- Carries a robotic hand's little finger on the palm and lets it swing sideways.
- Datum: the axis of an M3 bolt through the palm, z = 0 midway between pocket floor and clamping plate; x toward the finger.
- Palm: a pocket 9.3 mm wide from x = -7.3, floor at z = -4, plate at z = 4; the pocket ends at x = 5, the plate at x = 3.9.
- Knuckle: turns 30 degrees each way on an upright Ø3 mm pin at x = 15.4. Its two lugs, of 3.8 mm radius, stand 8.4 mm apart; the floor between them, on which the rubber blocks press, lies 3.5 mm ahead of the pin.
- Two rubber blocks, 7.8 mm long, 7.5 mm high and 4 mm thick, centre the knuckle from either side of the pin, squeezed 0.5 mm lengthwise.
- Tendons of Ø0.4 mm run to the finger at z = 8.2 and z = -12, and need guiding just behind the knuckle.
- Load: up to 62 N in one tendon, when its finger alone is blocked. The finger's three joints bend as one, the first by 50 degrees for 27 mm of tendon; that first joint lies 12.6 mm ahead of the upright pin.
- Runs dry; 5 a year.

One small piece has to be root, hinge and tendon guide. Sintered PA12 makes it whole and runs dry on a steel pin.

A root of 9 x 8 mm fills the pocket, and plate and bolt clamp it. Ahead of the palm the bone swells at once to 14 x 12.5 mm.

The hinge is a tab 8 mm thick between the knuckle's lugs, reamed to 3.1 mm. The tendon's 62 N alone presses on it with 62 / (3 x 8) = 2.6 MPa. The lower tendon also pulls 12 mm off the tab's middle and so tilts the pin, which adds 6 x 62 x 12 / (3 x 8²) = 23 MPa at the tab's ends. That makes 26 MPa with the finger shut on its own stop, against a strength of about 48 MPa for sintered PA12. A thing in the finger's grip tilts the pin the other way, and harder. The tendon bends the first joint with a lever of 27 / 0.873 = 31 mm, so 30 mm ahead of that joint the finger presses with 62 x 31 / 30 = 64 N. On the tab that leaves 64 x 42.6 - 62 x 12 = 1980 N mm, or 6 x 1980 / (3 x 8²) = 62 MPa, and 65 MPa in all. The tab already fills nearly all the height between the lugs, yet as drawn its ends are too weak for this load. The tab is only 6.4 mm wide, so that a rubber block fits on each side. The blocks are glued to a broad shoulder, 14.4 x 13.2 mm, 3.8 mm behind the pin. The knuckle's flanks stop on the same shoulder, which is hollowed where the lugs swing. This hollow must help the tab: its radius has to shrink from 4.1 to 3.9 mm, eased by hand until the knuckle just swings freely. Then a lug bears on the shoulder as soon as the pin tilts. It takes some 270 N on 7.6 x 2.4 mm, which is 15 MPa, and leaves about 34 MPa at the tab's end.

Two eyes of 1.5 mm bore stand on posts just behind that face. Their mouths are rounded, since the tendons leave at an angle when the finger swings.

The part in CadQuery (millimetres):

```python
"""Short metacarpal."""

import math
import cadquery as cq

PLATE_SPAN = (-6, 5)
TANG, TANG_FROM = (9, 8), -7  # the palm bone's root
KNUCKLE_HEAD = (14.4, 13.2, 2.4)  # width of the head, height of the shaft behind it, corner
PIN_D = 3
RUN = 0.1
GAP = 0.3
LEAD_IN = 0.6
SPREAD_X = 12.6
SPREAD_PIN_L = 14
TAB_R, TAB_T, NOSE_R = 3.2, 8, 3.8  # the tab, and the knuckle's two lugs, whose flanks stop on the shoulder
SHOULDER = [(-9.3, 9, 9, 4), (-6.8, 13, 12, 3.6), (-NOSE_R, *KNUCKLE_HEAD)]  # x, width, height, corner
# for a tendon: d, length, bore, mouth; both mouths are rounded with that radius
BACK_EYE = (4.2, 3, 1.5, 1.2)
PALM_EYE = (5.8, 4, 1.5, 1.8)
SHORT_PALM_BONE = (28, 12.5, BACK_EYE, -12)  # length, waist, its upper eye, and the z of its lower


def eased(rows, count):
    """Rows at even steps of the first column, on curves through the given rows that never overshoot them."""
    rates = [[(v - u) / (b[0] - a[0]) for u, v in zip(a, b)] for a, b in zip(rows, rows[1:])]
    slopes = [rates[0], *([2 * p * q / (p + q) if p * q > 0 else 0 for p, q in zip(a, b)] for a, b in zip(rates, rates[1:])), rates[-1]]
    out = []
    for i in range(count):
        s = rows[0][0] + (rows[-1][0] - rows[0][0]) * i / (count - 1)
        k = max(j for j in range(len(rows) - 1) if j == 0 or rows[j][0] < s)
        h = rows[k + 1][0] - rows[k][0]
        t = (s - rows[k][0]) / h
        out.append([(1 + 2 * t) * (1 - t) ** 2 * a + t * (1 - t) ** 2 * h * p + t * t * (3 - 2 * t) * b + t * t * (t - 1) * h * q
                    for a, b, p, q in zip(rows[k], rows[k + 1], slopes[k], slopes[k + 1])])
    return out


def oval(x, w, h):
    """An ellipse across the bone at x, as two halves that meet at top and bottom."""
    a, b, step = w / 2, h / 2, math.pi / 8
    halves = [
        cq.Edge.makeSpline(
            [cq.Vector(x, side * a * math.sin(k * step), -side * b * math.cos(k * step)) for k in range(9)],
            tangents=[cq.Vector(0, side * a * step, 0), cq.Vector(0, -side * a * step, 0)],
            parameters=list(range(9)),
            scale=False,
        )
        for side in (1, -1)
    ]
    return cq.Wire.assembleEdges(halves)


def eyelet(eye, height):
    """A post along z from the origin up to an eye whose bore lies along x."""
    d, length, bore, mouth = eye
    return (
        cq.Workplane("YZ", origin=(-length / 2, 0, 0))
        .moveTo(0, height / 2)
        .slot2D(abs(height) + d, d, 90)
        .moveTo(0, height)
        .circle(bore / 2)
        .extrude(length)
        .edges(cq.selectors.RadiusNthSelector(0))
        .fillet(mouth)
    )


def shaft(rows, count=12):
    """A bone's shaft from rows of x, width and height."""
    return cq.Workplane(obj=cq.Solid.makeLoft([oval(x, w, h) for x, w, h in eased(rows, count)]))


def pin_hole(d, length):
    """Along z, with a lead-in at both ends."""
    r, half, lead = d / 2, length / 2, round(d / 10, 1)
    return (
        cq.Workplane("XZ")
        .polyline([(0, -half), (r + lead, -half), (r, lead - half), (r, half - lead), (r + lead, half), (0, half)])
        .close()
        .revolve(360, (0, 0, 0), (0, 1, 0))
    )


def shoulder():
    """The end of a palm bone, about the spread pin: the face that carries the buffers, and the tab."""
    tab = (
        cq.Workplane("XY", origin=(0, 0, -TAB_T / 2))
        .moveTo(-NOSE_R - 1, -TAB_R)
        .lineTo(0, -TAB_R)
        .threePointArc((TAB_R, 0), (0, TAB_R))
        .lineTo(-NOSE_R - 1, TAB_R)
        .close()
        .extrude(TAB_T)
        .edges("%CIRCLE")
        .chamfer(LEAD_IN)
        .cut(pin_hole(PIN_D + RUN, TAB_T))
    )
    sections = [
        cq.Sketch().rect(w, h).vertices().fillet(r).moved(cq.Location(cq.Vector(0, 0, x)))
        for x, w, h, r in SHOULDER
    ]
    return cq.Workplane("YZ").placeSketch(*sections).loft().union(tab)


def lug_room():
    """Hollows the shoulder for the noses of the knuckle's lugs."""
    depth = (SPREAD_PIN_L - TAB_T) / 2 + GAP
    upper = cq.Workplane("XY", origin=(0, 0, TAB_T / 2)).circle(NOSE_R + GAP).extrude(depth)
    lower = cq.Workplane("XY", origin=(0, 0, -TAB_T / 2)).circle(NOSE_R + GAP).extrude(-depth)
    return upper, lower


length, waist, upper_eye, drop = SHORT_PALM_BONE
spread_place = (length - SPREAD_X, 0, 0)

start, end = PLATE_SPAN[1] + 0.2, length - SPREAD_X - NOSE_R - 1.5
tang = (
    cq.Workplane("YZ", origin=(TANG_FROM, 0, 0))
    .rect(*TANG)
    .extrude(start + 1 - TANG_FROM)
    .edges("|X")
    .fillet(1.5)
    .faces("<X")
    .edges()
    .chamfer(0.6)
)
bone = (
    shaft([(start, 14, 12.5), ((start + end) / 2, waist, 11), (end, waist, 11)], 7)
    .union(tang)
    .cut(cq.Workplane("XY").cylinder(TANG[1], 1.7))
    .union(shoulder().translate(spread_place))
)
for eye, z in ((upper_eye, 8.2), (PALM_EYE, drop)):
    x = -NOSE_R - eye[1] / 2 - 0.1
    bone = bone.union(eyelet(eye, z).translate((spread_place[0] + x, 0, 0)))
for room in lug_room():
    bone = bone.cut(room.translate(spread_place))

result = bone
```
